Make the front closure of a live lathe centre. It sets the bearing preload, keeps the spindle from coming out and carries the shaft seal.

Requirements, with distances from its outer face, which lies flush with the housing:
- Housing thread M44 x 1, usable to 6.1 mm deep, with a wider relief behind it to 8.1.
- It pushes on the outer ring of a 20 x 42 x 12 ball bearing, whose face is at 7.5, and must touch nothing inside a 35 mm circle there.
- It can be set up to 0.6 mm deeper to close the play. Setting torque is about 3 N m, which gives some 340 N of push. Two drops of removable compound then lock the thread.
- Seal 28 x 35 x 4, at 3.3 to 7.3, on a 28 mm spindle turning at up to 4,000 rpm.
- Nothing may stand out in front, where chips and coolant arrive.
- It is undone for service with a common hand tool.
- 5,000 pieces a year.

Everything but the wrench holes is round about one axis, so the cap is turned and threaded from C45 bar, then drilled and blackened. It is 7.5 mm long and engages about five turns, plenty for 340 N.

The seal goes in from the back, into a 35 mm pocket 4.2 mm deep with a lead-in. The seal sits 0.2 mm below the rear face, so that face alone pushes the bearing's outer ring, from 35.6 mm outward.

In front, the 28.5 mm bore leaves 0.25 mm round the spindle, which keeps coarse chips away from the lip.

A hexagon or slots would stand out or break the rim. Two blind holes, 4.2 mm across and 2.5 deep on a 36.5 mm circle, take a face spanner with 4 mm pins. They need a flat-bottomed drill: the point of an ordinary one goes 1.3 mm deeper and would break into the corner of the seal pocket. Flat holes leave only 0.8 mm of metal above the seal pocket, enough for a setting torque of 3 N m but no place for a punch.

The model, in OpenSCAD:

```openscad
// Cap.

$fn = 180;

SMALL_EDGE = 0.3;
CAP_THREAD = 44;
CAP_L = 7.5;
CAP_CHAMFER = 0.7;
CAP_BORE = 28.5;
// for a face spanner with 4 mm pins
WRENCH_HOLE = 4.2;
WRENCH_DEPTH = 2.5;
WRENCH_CIRCLE = 36.5;
SEAL_OD = 35;
SEAL_POCKET = 4.2;
SEAL_LEAD = 0.7;
eps = 0.01;

module cap_body() {
    rotate_extrude()
        polygon([
            // outside, with a chamfer at each end
            [CAP_THREAD / 2 - CAP_CHAMFER, 0],
            [CAP_THREAD / 2, CAP_CHAMFER],
            [CAP_THREAD / 2, CAP_L - CAP_CHAMFER],
            [CAP_THREAD / 2 - CAP_CHAMFER, CAP_L],
            // seal pocket and its lead-in
            [SEAL_OD / 2 + SMALL_EDGE, CAP_L],
            [SEAL_OD / 2, CAP_L - SEAL_LEAD],
            [SEAL_OD / 2, CAP_L - SEAL_POCKET],
            // bore
            [CAP_BORE / 2, CAP_L - SEAL_POCKET],
            [CAP_BORE / 2, SMALL_EDGE],
            [CAP_BORE / 2 + SMALL_EDGE, 0]
        ]);
}

module wrench_holes() {
    for (a = [0, 180])
        rotate([0, 0, a])
            translate([WRENCH_CIRCLE / 2, 0, -eps])
                cylinder(d = WRENCH_HOLE, h = WRENCH_DEPTH + eps);
}

difference() {
    cap_body();
    wrench_holes();
}
```
